A toy robot must feel a wall that it drives into. Design the moving front piece that works its two switches. Datum: middle of the body's lower front edge; x left, y back, z up, in mm.
- The body is 60 wide, its front wall 1.8 thick. Windows 9 wide at x ±18.5 run from z 18.65 to 21.05.
- Behind each window, ribs at x 15.6 and 21.4 carry it at z 18.65 as far as y 12.6. A rib above, at y 30.5, x 23 to 28.8, z 21.05, can guide it.
- Switch knobs: x ±18.5, z 22.2, tips at y 13.6; they close at 0.7, bottom at 2, and push back with 0.15 N each.
- A nose overhead reaches y -9.9; the wall must always meet this piece first.
- Lugs below reach z 3.1.
- The body parts at z 19.5, across the windows. This piece drops in from above before the body's upper half goes on, and must not pull out.
- It takes 50 N rearward without loading the switches.
- 15,000 are needed yearly.

Two light springs must return it, yet it must take 50 N. Its ABS bar is moulded open below, with a 2 mm top and 1.8 mm walls, so one core forms the inside. The bowed face stands at y -11.9.

Four ribs inside the bar stop on the body's front wall after 1.48 mm. The face is then at y -10.4, still ahead of the nose, and the switches, pressed in 0.2 mm at rest, keep 0.32 mm of travel. The outer stops stand at x ±21.4, in line with the ribs behind the wall and outside the knobs, so a corner hit is caught too. One rib's end averages 1.2 x 11.9 mm; bearing fully, it sees 3.5 N/mm² at 50 N.

Flat legs 2 mm thick slide on the ribs. A tail on each runs back under the upper rib, which stops the bar from tipping at a low hit. Hooks behind the wall hold it in, and a ramp under each leg's end pushes the knob back as it drops in.

The model, in CadQuery:

```python
"""Bumper."""

import math
import cadquery as cq

DRAFT = 0.5
SHUT_OFF = 4  # the lean of an edge on which a mould's halves shut
GRID = 15
WIDTH = 4 * GRID
NOSE_R = 2.5
WALL = 1.8
BUMPER_X, BUMPER_Y, BUMPER_Z = 35, (-11.9, 3.6), (4.9, 20.8)
BUMPER_BOW, BUMPER_CORNER, BUMPER_TAIL, BUMPER_EDGE = 80, 4.5, 2.8, 2.4
BUMPER_GAP, BUMPER_SIDE_GAP, BUMPER_T, BUMPER_TRAVEL = 2.2, 1.6, 2, 1.5
LEG_X = 18.5
LEG_W = 8.5
LEG_R = 1.2
LEG_END, LEG_PAD_Z, RIB, LIP_H = 13.8, 24, 1.2, 6
HOOK_Y, HOOK_W, HOOK_Z, RAMP = (1.9, 3.4), 4, 15.5, 0.7
BED_PITCH = 5.8
STOPS_X = (8, LEG_X + BED_PITCH / 2)  # the outer stop ribs lie beyond the buttons' knobs, and take a hit at a corner
TAIL_X, TAIL_Y, GUIDE_Y = (23, 25.8), (10, 32), 30.5  # each leg runs on beside its button, so that it is guided over 30 mm


def about(centre, width):
    return centre - width / 2, centre + width / 2


def upright(x, y, start, end):
    """A block between two pairs of limits, from start to end; it narrows toward end by the draft."""
    return (
        cq.Workplane("XY", origin=(sum(x) / 2, sum(y) / 2, start))
        .rect(x[1] - x[0], y[1] - y[0])
        .extrude(end - start, taper=DRAFT)
    )


def bumper_plan(inset=0.0):
    side, back = BUMPER_X - inset, BUMPER_Y[1] - inset
    bow_y = BUMPER_Y[0] + BUMPER_BOW
    # The centre of a front corner, and the point where the corner meets the bow
    corner_x = BUMPER_X - BUMPER_CORNER
    drop = math.sqrt((BUMPER_BOW - BUMPER_CORNER) ** 2 - corner_x**2)
    corner_y = bow_y - drop
    reach = (BUMPER_BOW - inset) / (BUMPER_BOW - BUMPER_CORNER)
    meet_x, meet_y = corner_x * reach, bow_y - drop * reach
    tail_x, tail_y = BUMPER_X - BUMPER_TAIL, BUMPER_Y[1] - BUMPER_TAIL
    return (
        cq.Workplane("XY", origin=(0, 0, BUMPER_Z[0]))
        .moveTo(tail_x, back)
        .lineTo(-tail_x, back)
        .tangentArcPoint((-side, tail_y), relative=False)
        .lineTo(-side, corner_y)
        .tangentArcPoint((-meet_x, meet_y), relative=False)
        .threePointArc((0, BUMPER_Y[0] + inset), (meet_x, meet_y))
        .tangentArcPoint((side, corner_y), relative=False)
        .lineTo(side, tail_y)
        .tangentArcPoint((tail_x, back), relative=False)
        .close()
    )


def bumper_throat(bottom, top, end):
    """The room between the bumper's two ends, whose inner edges lean."""
    half = WIDTH / 2 + BUMPER_SIDE_GAP
    flare = (top - bottom) * math.tan(math.radians(SHUT_OFF))
    start = NOSE_R + 0.5 - BUMPER_GAP
    return (
        cq.Workplane("XZ", origin=(0, start, 0))
        .polyline([(-half - flare, bottom), (half + flare, bottom), (half, top), (-half, top)])
        .close()
        .extrude(start - end)
    )


def make_leg():
    """The left leg, with its hook, pads and stop ribs."""
    bottom, top = BUMPER_Z
    under = top - BUMPER_T
    inner, outer = about(LEG_X, LEG_W)
    leg = (
        cq.Workplane("XY", origin=(0, 0, under))
        .moveTo(outer + 2 * LEG_R, -BUMPER_GAP - 1)
        .lineTo(outer + 2 * LEG_R, -BUMPER_GAP)
        .lineTo(outer + LEG_R, -BUMPER_GAP)
        .tangentArcPoint((outer, -BUMPER_GAP + LEG_R), relative=False)
        .lineTo(outer, TAIL_Y[0] - LEG_R / 2)
        .tangentArcPoint((outer + LEG_R / 2, TAIL_Y[0]), relative=False)
        .lineTo(TAIL_X[1] - LEG_R, TAIL_Y[0])
        .tangentArcPoint((TAIL_X[1], TAIL_Y[0] + LEG_R), relative=False)
        .lineTo(TAIL_X[1], TAIL_Y[1])
        .lineTo(TAIL_X[0], TAIL_Y[1])
        .lineTo(TAIL_X[0], LEG_END)
        .lineTo(inner, LEG_END)
        .lineTo(inner, -BUMPER_GAP + LEG_R)
        .tangentArcPoint((inner - LEG_R, -BUMPER_GAP), relative=False)
        .lineTo(inner - 2 * LEG_R, -BUMPER_GAP)
        .lineTo(inner - 2 * LEG_R, -BUMPER_GAP - 1)
        .close()
        .extrude(BUMPER_T)
    )
    hook = (
        cq.Workplane("YZ", origin=(LEG_X - HOOK_W / 2, 0, 0))
        .polyline([
            (HOOK_Y[0], under),
            (HOOK_Y[0], HOOK_Z + RAMP),
            (HOOK_Y[0] + RAMP, HOOK_Z),
            (HOOK_Y[1] - 0.05, HOOK_Z),
            (HOOK_Y[1], under),
        ])
        .close()
        .extrude(HOOK_W)
    )
    leg = (
        leg.union(hook)
        .union(upright((LEG_X - HOOK_W / 2 - 0.5, TAIL_X[1] - 0.6), (LEG_END - BUMPER_T, LEG_END), top, LEG_PAD_Z))
        .union(upright((TAIL_X[0] + 0.4, TAIL_X[1] - 0.8), (LEG_END - 1, GUIDE_Y - 2 * BUMPER_TRAVEL), top, LEG_PAD_Z - 0.5))
    )
    for x in STOPS_X:
        y = BUMPER_Y[0] + BUMPER_BOW - math.sqrt(BUMPER_BOW**2 - x**2)
        leg = leg.union(upright(about(x, RIB + 0.1), (y + RIB, -BUMPER_TRAVEL + 0.02), under, bottom + 2))
    # As the bumper drops in, a ramp under each leg's end pushes the button back
    ramp = (
        cq.Workplane("YZ", origin=(inner, 0, 0))
        .polyline([(LEG_END - RAMP, under), (LEG_END, under), (LEG_END, under + RAMP)])
        .close()
        .extrude(LEG_X + HOOK_W / 2 - inner)
    )
    return leg.cut(ramp)


def make_bumper():
    bottom, top = BUMPER_Z
    under = top - BUMPER_T
    bar = bumper_plan().extrude(top - bottom, taper=DRAFT).faces(">Z").edges().fillet(BUMPER_EDGE)
    bar = bar.cut(bumper_plan(WALL).extrude(under - bottom, taper=DRAFT))
    chassis = (
        cq.Workplane("XY", origin=(0, GRID - BUMPER_GAP, bottom))
        .rect(WIDTH + 2 * BUMPER_SIDE_GAP, 2 * GRID)
        .extrude(top + 1 - bottom)
        .edges("|Z")
        .fillet(NOSE_R + 0.5)
    )
    # a lip that stiffens the bar
    lip = upright(about(0, WIDTH - 2 * NOSE_R), (-BUMPER_GAP - RIB - 0.1, -BUMPER_GAP), under, under - LIP_H)
    bar = bar.union(lip).cut(chassis).cut(bumper_throat(bottom, top, GRID))
    # The leg, blended into the bar
    leg = make_leg()
    return bar.union(leg).union(leg.mirror("YZ"))


result = make_bumper()
```
